- Carries two copper bars that share out a 44 V battery's current in an unmanned aircraft: 290 A for seconds. The bars have opposite poles and must never touch, nor may a loose lug bridge them.
- Each bar is 16 x 88 x 2 mm. They lie side by side, 24 mm between centre lines.
- Measured along a bar from its middle, M4 terminals sit at -36, 0 and 36 mm. Bars are held down by 2.9 x 9.5 mm tapping screws at -20 and 20 mm.
- Terminals use M4 x 10 screws from above, lugs with a 1.2 mm palm that rise 14 mm, and lock nuts 7 mm across flats and 5 mm tall. No spanner can get underneath.
- The clamped joints must stay tight when warm.
- It stands on a flat plywood tray. Ten a year.

Plastic creeps under a warm terminal, so none of it may lie in the clamped stack. Each nut sits in a hexagonal pocket, 7.3 mm across flats and 5.3 mm deep, and pulls straight against the copper. The nylon only keeps it from turning. A 4.5 mm hole below lets the screw's tip through, which stands out by 10 - 1.2 - 2 - 5 = 1.8 mm.

The pockets are in two ribs, 13 mm wide and 8 mm tall. That height also takes the 7.5 mm of tapping screw left under each bar.

Between the bars stands a wall 2 mm thick and 22 mm tall. It rises 12 mm above the copper and keeps 3 mm from each bar, so a lug that swings round meets nylon first.

A 42 x 92 mm foot, 1.5 mm thick, gives area for bonding to the tray. Printed PA12 insulates, and forms all six pockets without tooling.

The model, in build123d:

```python
"""Bus base. It keeps the terminals' nuts from turning, and lies outside what they clamp.

y runs along the bars from their middle, and z up from the tray; x is the aircraft's, so the base's middle lies at x = 140.
"""

from collections import namedtuple
from build123d import *

ADD = Mode.ADD
CUT = Mode.SUBTRACT
Window = namedtuple("Window", "x y length width r")     # rounded outline: middle, sizes along x and y, corner radius
BUS_X = 140
BUS_PITCH = 24
TERMINALS = (-36, 0, 36)


def block(x0, x1, y0, y1, z0, z1, mode=ADD, r=0):
    """A box between limits, its upright edges rounded to r."""
    with BuildSketch(Plane.XY.offset(min(z0, z1)), mode=Mode.PRIVATE) as plan:
        with Locations(((x0 + x1) / 2, (y0 + y1) / 2)):
            if r:
                RectangleRounded(abs(x1 - x0), abs(y1 - y0), r)
            else:
                Rectangle(abs(x1 - x0), abs(y1 - y0))
    extrude(plan.sketch, abs(z1 - z0), mode=mode)


def stud(d, z0, z1, places=(Location(),), mode=ADD):
    """Cylinders along the z of each place."""
    with Locations(*[place * Pos(0, 0, (z0 + z1) / 2) for place in places]):
        Cylinder(d / 2, abs(z1 - z0), mode=mode)


def windows(openings, z0=-200, z1=200, mode=CUT):
    """Rounded outlines extruded along z, to cut or to add; here they add the two ribs."""
    with BuildSketch(Plane.XY.offset(z0), mode=Mode.PRIVATE) as plan:
        for w in openings:
            with Locations((w.x, w.y)):
                if w.length == w.width == 2 * w.r:
                    Circle(w.r)
                elif min(w.length, w.width) == 2 * w.r:
                    SlotOverall(max(w.length, w.width), 2 * w.r, rotation=90 * (w.width > w.length))
                else:
                    RectangleRounded(w.length, w.width, w.r)
    extrude(plan.sketch, z1 - z0, dir=(0, 0, 1), mode=mode)


def grid(dx, dy):
    return [Pos(x, y, 0) for x in sorted({-dx / 2, dx / 2}) for y in sorted({-dy / 2, dy / 2})]


BUS_BASE = 8
LUG_HEIGHT = 14
BUS_BARS, BUS_HOLES = [Pos(BUS_X + k * BUS_PITCH / 2, 0, BUS_BASE) for k in (1, -1)], grid(0, TERMINALS[-1] + 4)
TERMINAL_PLACES = [bar * Pos(0, y, 0) for bar in BUS_BARS for y in TERMINALS]


def on(places, *offsets):
    return [place * offset for place in places for offset in offsets]


with BuildPart() as part:
    block(BUS_X - 21, BUS_X + 21, -46, 46, 0, 1.5, r=3)
    block(BUS_X - 1, BUS_X + 1, -46, 46, 0, BUS_BASE + LUG_HEIGHT)
    windows([Window(bar.position.X, 0, 13, 86, 3) for bar in BUS_BARS], 0, BUS_BASE, ADD)
    with BuildSketch(Plane.XY.offset(BUS_BASE)):
        with Locations(*(tuple(place.position)[:2] for place in TERMINAL_PLACES)):
            RegularPolygon(3.65, 6, major_radius=False)
    extrude(amount=-5.3, mode=CUT)
    stud(4.5, -BUS_BASE, 0, TERMINAL_PLACES, CUT)
    stud(2.3, -BUS_BASE, 0, on(BUS_BARS, *BUS_HOLES), CUT)

result = part.part
```
